Four of these hold the two bumper tubes of a field robot clear of its hull. Measure from the outer face of the hull's beam.

- The beam's wall is 3 mm thick and has a 6.6 mm hole on the part's axis, reached from behind.
- The bumper is a level tube, 22 mm across, with its centre 68 mm out.
- A sleeve is welded through the tube on the same axis: 10 mm outside, 7 mm bore, 23 mm long, so it stands 0.5 mm proud on each side.
- On its way out the part passes through a 26 mm hole in a sheet cover.
- Load: the robot pushing against a post with all its torque, 1.2 kN along the axis, possibly on one part alone.
- The tube must not roll on its seat.
- Outdoors; 80 a year.

A 24 mm round bar passes the cover's hole with 1 mm to spare all round, so this is a lathe part in 6061, powder coated against the weather.

Both ends are tapped M6. One screw comes from behind the beam, the other through the bumper's sleeve, and neither needs a nut in a closed place. The threads are about 20 mm deep, ample for aluminium.

The outer end is coped to the tube's 11 mm radius, 5 mm deep, to cradle it. Inside the cope an 11 mm counterbore takes the sleeve's proud end. The screw therefore clamps sleeve against spacer, which keeps the tube from rolling, and the thin tube isn't squashed. The sleeve's ring has 40 mm², so 1.2 kN presses on the seat with 30 MPa. Overall the piece is 62 mm long.

The part in CadQuery (millimetres):

```python
"""Bumper spacer."""

import cadquery as cq

NOSE_Y = 418
GASKET_GAP = 2
BEAM_Y = NOSE_Y - GASKET_GAP
BUMPER_D = 22
BUMPER_Y = 484
BUMPER_SPACER_D = 24
BUMPER_COPE = 5
BUMPER_SPACER_L = BUMPER_Y - BEAM_Y - BUMPER_D / 2 + BUMPER_COPE
BUMPER_THREAD_L = 20
SLEEVE_L = 23
SLEEVE_SEAT_D = 11
SLEEVE_SEAT_L = BUMPER_COPE + (SLEEVE_L - BUMPER_D) / 2
LEAD_IN = 0.5

bumper = (
    cq.Workplane("YZ", origin=(0, 0, BUMPER_Y - BEAM_Y))
    .circle(BUMPER_D / 2)
    .extrude(BUMPER_SPACER_D, both=True)
)

spacer = (
    cq.Workplane("XY")
    .circle(BUMPER_SPACER_D / 2)
    .extrude(BUMPER_SPACER_L)
    .edges("%CIRCLE")
    .chamfer(LEAD_IN)
    .faces("<Z")
    .workplane(origin=(0, 0, 0))
    .hole(5)
    .faces("<Z")
    .workplane(origin=(0, 0, 0))
    .hole(6, BUMPER_THREAD_L)
    .faces(">Z")
    .workplane(origin=(0, 0, BUMPER_SPACER_L))
    .hole(6, BUMPER_THREAD_L + BUMPER_COPE)
    .faces(">Z")
    .workplane(origin=(0, 0, BUMPER_SPACER_L))
    .hole(SLEEVE_SEAT_D, SLEEVE_SEAT_L)
    .cut(bumper)
)

result = spacer
```
